A touch display lies on the vehicle's flat steel deck, and its cable goes down through a 32 mm hole under its middle. People wipe the deck with a wet cloth, and that hole leads straight to the electrics. Seal it.

The display's back is flat, 101 x 140 mm, with corners of 3 mm radius. A frame clamps it so that its back stands 2 mm above the deck. The frame's pocket is 101.8 x 140.8, and its screws are outside that. The socket in the middle of the back, 22 x 14, must stay free. Forty a year, and the seal has to stay in place while the display is laid on.

The gap is fixed at 2 mm and both faces are flat, so a soft ring does the job. I take 3 mm closed-cell foam: it is squeezed by a third, enough to follow a painted deck without lifting the display, and it doesn't soak up water.

The ring follows the display's edge rather than the hole. That supports the screen all round under a finger and keeps water from creeping beneath it. Outside it measures 99 x 138, 1 mm inside the display on every side, so it can't be pinched by the frame. The band is 6 mm wide, which leaves an opening of 87 x 126 for socket and cable.

Forty a year doesn't pay for a cutting die, so it is cut by laser from self-adhesive sheet and stuck to the deck first.

CAD program (build123d, mm):

```python
"""Display gasket."""

from functools import cache
from build123d import *

X, Y, Z = Vector(1, 0, 0), Vector(0, 1, 0), Vector(0, 0, 1)
SCREEN = (101, 140, 14)
GASKET_T = 3
CUT = Mode.SUBTRACT


def push(sketch, axis, span, mode=Mode.ADD):
    """Extrudes a sketch from one end of span to the other."""
    plane, way = {"x": (Plane.YZ, X), "y": (Plane.XZ, Y), "z": (Plane.XY, Z)}[axis]
    extrude(Pos(way * min(span)) * plane.location * sketch, max(span) - min(span), dir=way, mode=mode)


def outline(corners):
    """A polygon; a third number rounds that corner."""
    with BuildSketch() as shape:
        Polygon(*[c[:2] for c in corners], align=None)
        for u, v, r in [c for c in corners if len(c) > 2 and c[2]]:
            fillet(shape.vertices().sort_by_distance((u, v, 0))[0], r)
    return shape.sketch


def plate(axis, span, corners, mode=Mode.ADD):
    push(outline(corners), axis, span, mode)


def pad(axis, span, u, v, r=0, mode=Mode.ADD):
    plate(axis, span, [(u[0], v[0], r), (u[1], v[0], r), (u[1], v[1], r), (u[0], v[1], r)], mode)


def about(size, middle=0):
    return (middle - size / 2, middle + size / 2)


@cache
def make_display_gasket():
    with BuildPart() as gasket:  # squeezed by a third between the deck and the display
        pad("z", (0, GASKET_T), about(SCREEN[0] - 2), about(SCREEN[1] - 2), 3)
        pad("z", (0, GASKET_T), about(SCREEN[0] - 14), about(SCREEN[1] - 14), 3, CUT)
    return gasket.part


result = make_display_gasket()
```
